This piece divides an air cylinder's 50.80 mm steel bore and drives the rod both ways, with 2.8 kN forwards and 2.5 kN back.

Its two stops are flat faces 221.4 mm apart, and it must travel 203.7 mm between them. The front stop has a 30 mm opening round the rod, into which it may reach.

The rod is 15.86 mm, with a flat shoulder out to 15.0 mm. Behind the shoulder come a 3 mm relief, whose fillet reaches 10.6 mm, and 7/16-20 thread, ending 17.5 mm back. The joint is tightened to 30 N·m with adhesive, and the rod is held by its flats.

Use stock seals: two U-cups, 1 3/4 x 2 x 1/8 in, and a split wear band, 3/16 in wide and 1/16 in thick. Metal mustn't rub on the bore. It works from -23 to +74 °C, greased. We need 2,000 a year.

The stops fix the length at 221.4 - 203.7 = 17.7 mm, and the seals just fit: a cup groove near each end and the band between them.

I turn it from 6061-T6 aluminium bar, 50.4 mm across. The band's groove has a 47.5 mm floor, so the band measures 50.7 mm and stands 0.15 mm proud of the metal. It keeps 0.1 mm of play in the bore, and at 74 °C the aluminium uses up only about 0.03 mm of that.

The rod screws in directly. A hub, 22 mm wide and 4 mm long, reaches into the front opening, and its 15.9 mm counterbore centres the piston on the rod. The thread's mouth is countersunk to 11.3 mm; otherwise its first crest would ride on the rod's fillet and the shoulder wouldn't seat.

30 N·m gives 13.5 kN, or 175 MPa under the shoulder, and the alloy yields at about 275 MPa. Two 5.2 mm holes in the back, 30 mm apart, take a face spanner.

CAD program (FreeCAD, mm):

```python
"""Piston."""

import FreeCAD as App
import Part
from FreeCAD import Vector

INCH = 25.4
BORE = 2 * INCH
STROKE = 8 * INCH
TRAVEL = STROKE + 0.5  # stop to stop, so that tolerances never shorten the stroke
EDGE = 0.4  # edge break
RIM = 0.15  # edge break on the seal grooves
CUP = INCH / 8  # width and height of a U-cup's section
CUP_GROOVE_W = 3.6
BAND_T = INCH / 16  # +0/-0.05
BAND_PLAY = 0.1
BAND_GROOVE_W = 4.9
TUBE_L = STROKE + 1.125 * INCH
SPIGOT_L = 5.2
PISTON_D = 50.4
PISTON_L = TUBE_L - TRAVEL - 2 * SPIGOT_L
PISTON_LAND = 1.5
HUB_D = 22
HUB_L = 4
THREAD_MOUTH = 11.3  # countersunk, so that the first crest clears the fillet under the rod's shoulder
SPANNER_HOLE = 5.2  # two in the back, for a face spanner with 5 mm pins
SPANNER_DEPTH = 5
SPANNER_SPAN = 30
CUP_GROOVE_D = BORE - 2 * CUP
CUP_GROOVE_Z = (PISTON_LAND, PISTON_L - PISTON_LAND - CUP_GROOVE_W)
BAND_GROOVE_D = BORE - BAND_PLAY - 2 * BAND_T
BAND_GROOVE_Z = (PISTON_L - BAND_GROOVE_W) / 2
ROD_BORE = 15.9  # the counterbore, a close fit on the 15.86 mm rod
ROD_THREAD_D = 7 / 16 * INCH
SPANNER_PLACES = [(SPANNER_SPAN / 2, 0), (-SPANNER_SPAN / 2, 0)]


def half_section(*points):
    """A sketch to revolve about z, from (diameter, z) corners."""
    corners = [Vector(d / 2, 0, z) for d, z in points]
    return Part.Face(Part.makePolygon(corners + corners[:1]))


def seal_groove(floor_d, mouth_d, z, width):
    """A groove with both rims broken, so that they don't nick the seal on its way in."""
    under = mouth_d - 2 * RIM
    section = half_section(
        (floor_d, z), (under, z), (mouth_d, z - RIM), (mouth_d, z + width + RIM), (under, z + width), (floor_d, z + width))
    return section.revolve(Vector(0, 0, 0), Vector(0, 0, 1), 360)


def rims(piece, d):
    """The circular edges of one diameter, lowest first."""
    circles = [e for e in piece.Edges if isinstance(e.Curve, Part.Circle)]
    return sorted((e for e in circles if abs(2 * e.Curve.Radius - d) < 0.001), key=lambda e: e.Curve.Center.z)


piston = Part.makeCylinder(PISTON_D / 2, PISTON_L)
piston = piston.fuse(Part.makeCylinder(HUB_D / 2, HUB_L, Vector(0, 0, PISTON_L)))
piston = piston.cut(Part.makeCylinder(ROD_THREAD_D / 2, PISTON_L + HUB_L))
piston = piston.cut(Part.makeCylinder(ROD_BORE / 2, HUB_L, Vector(0, 0, PISTON_L)))  # the counterbore centres it on the rod
piston = piston.removeSplitter()
piston = piston.makeChamfer(EDGE, rims(piston, PISTON_D))
piston = piston.makeChamfer(EDGE, rims(piston, HUB_D)[-1:])
piston = piston.makeChamfer(EDGE, rims(piston, ROD_BORE)[-1:])
piston = piston.makeChamfer((THREAD_MOUTH - ROD_THREAD_D) / 2, rims(piston, ROD_THREAD_D)[-1:])
for z in CUP_GROOVE_Z:
    piston = piston.cut(seal_groove(CUP_GROOVE_D, PISTON_D, z, CUP_GROOVE_W))
piston = piston.cut(seal_groove(BAND_GROOVE_D, PISTON_D, BAND_GROOVE_Z, BAND_GROOVE_W))
for x, y in SPANNER_PLACES:
    piston = piston.cut(Part.makeCylinder(SPANNER_HOLE / 2, SPANNER_DEPTH, Vector(x, y, 0)))
piston = piston.makeChamfer(EDGE, rims(piston, SPANNER_HOLE)[:2])

result = piston
Part.show(result)
```
